This piece joins a pressure transducer to a vacuum line and carries its sensor. Measure from the flange face.

- Line: KF16 flange, 30 mm across, rim 3 mm, back at 15°, recess 17.2 × 2.5 mm. Neck at most 20 mm wide; the clamp needs 12 mm.
- Baffle: a disc 17 × 0.8 mm forms the recess's floor. Its holes lie within 13.4 mm and need 2 mm of open space behind.
- Sensor: a steel capsule, rim 14.94 × 1.5 mm, sleeve 13 mm, 6.5 mm long overall, to be welded in helium-tight, rim's top at 19 mm. Its leads are bonded beside it.
- Housing: a tube, 40 mm outside and 37 mm inside, is welded on at 32 mm after the sensor. Keep that heat off the sensor.
- Leads coil inside, 33.5 mm across, from 20 mm up.

Gases are air, nitrogen, helium and carbon dioxide, from vacuum to 3 bar absolute. A sideways 100 N acts 108.5 mm from the face. We need 1,500 a year.

Nearly everything here is round about one axis, so I turn it from 316L bar, which suits the gases and welds to the capsule. Electropolishing cleans the gas side.

The capsule drops into a 15 mm seat, 1.5 mm deep, inside a lip 1 mm thick and 1 mm high. The thin lip melts evenly with the capsule's rim. Two notches 0.5 mm deep in the shoulder vent the gap below that weld. A 14 mm chamber clears the sleeve by 0.5 mm a side and ends 1.5 mm beyond it. A 6 mm bore leads there from the 14 mm space behind the baffle.

Round the lip I cut a well 34 mm across, down to 18 mm. It gives the leads a deck and room to coil, and leaves a 3 mm skirt as the only metal path for the housing weld's heat. A 36.94 mm spigot, 2 mm long, centres the housing.

The sideways load is worst in the 3 mm deck: at most 100 × 92 / (π × 10²) × 7/2 × 6/3² = 68 MPa.

The model, in CadQuery:

```python
"""Port body."""

import cadquery as cq
from math import radians, tan

BODY_D = 40
RIM_CHAMFER = 0.5
EDGE_BREAK = 0.2
SLIP = 0.06  # play of a spigot in its bore
KF_D, KF_RIM, KF_TAPER = 30, 3, 15
KF_RECESS_D, KF_RECESS_DEEP = 17.2, 2.5  # takes the centring ring
NECK_D, NECK_L = 20, 15
KF_BACK = KF_RIM + (KF_D - NECK_D) / 2 * tan(radians(KF_TAPER))
PORT_L = 17
PORT_SPIGOT_L = 2
WELL_D, WELL_DEEP = 34, 14  # a thin skirt keeps the seam's heat from the cell
LIP_D, LIP_H = 17, 1  # weld lip round the cell
INLET_D = 6
PLENUM_D, PLENUM_L = 14, 2  # behind the baffle
CHAMBER_D, CHAMBER_DEEP = 14, 8  # round and before the cell
VENTS, VENT_D, VENT_CIRCLE, VENT_DEEP = 2, 6, 8.8, 0.5  # notches in the cell's ledge open the gap under its weld
BAFFLE_T = 0.8
CELL_D = 15
CELL_RIM = 1.5
HOUSING_BORE = 37
SEAM_Z = NECK_L + PORT_L
SKIRT_Z = SEAM_Z + PORT_SPIGOT_L
DECK_Z = SEAM_Z - WELL_DEEP
LIP_Z = DECK_Z + LIP_H


def level(z):
    """The horizontal workplane at height z."""
    return cq.Workplane("XY", origin=(0, 0, z))


# KF16 flange and neck
flange = (
    cq.Workplane("XZ")
    .polyline([(0, 0), (KF_D / 2, 0), (KF_D / 2, KF_RIM), (NECK_D / 2, KF_BACK), (NECK_D / 2, NECK_L), (0, NECK_L)])
    .close()
    .revolve(360, (0, 0), (0, 1))
)

body = level(NECK_L).circle(BODY_D / 2).extrude(PORT_L).faces("<Z").edges().chamfer(RIM_CHAMFER)
spigot = (
    level(SEAM_Z)
    .circle((HOUSING_BORE - SLIP) / 2)
    .extrude(PORT_SPIGOT_L)
    .faces(">Z")
    .edges()
    .chamfer(RIM_CHAMFER)
)

port = (
    flange.union(body)
    .union(spigot)
    .cut(level(DECK_Z).circle(WELL_D / 2).extrude(SKIRT_Z - DECK_Z))
    .union(level(DECK_Z).circle(LIP_D / 2).extrude(LIP_H))
)

# cell seat, chamber and inlet
port = port.copyWorkplane(level(LIP_Z)).cboreHole(CHAMBER_D, CELL_D, CELL_RIM, CHAMBER_DEEP)
port = port.copyWorkplane(level(LIP_Z)).hole(INLET_D)
port = (
    port.copyWorkplane(level(LIP_Z - CELL_RIM))
    .polarArray(VENT_CIRCLE / 2, 0, 360, VENTS)
    .hole(VENT_D, VENT_DEEP)
)

port = (
    port
    # the baffle is the recess's floor
    .cut(level(0).circle(KF_RECESS_D / 2).extrude(KF_RECESS_DEEP + BAFFLE_T))
    .cut(level(0).circle(PLENUM_D / 2).extrude(KF_RECESS_DEEP + BAFFLE_T + PLENUM_L))
    .faces("<Z")
    .edges()
    .chamfer(EDGE_BREAK)
)

result = port
```
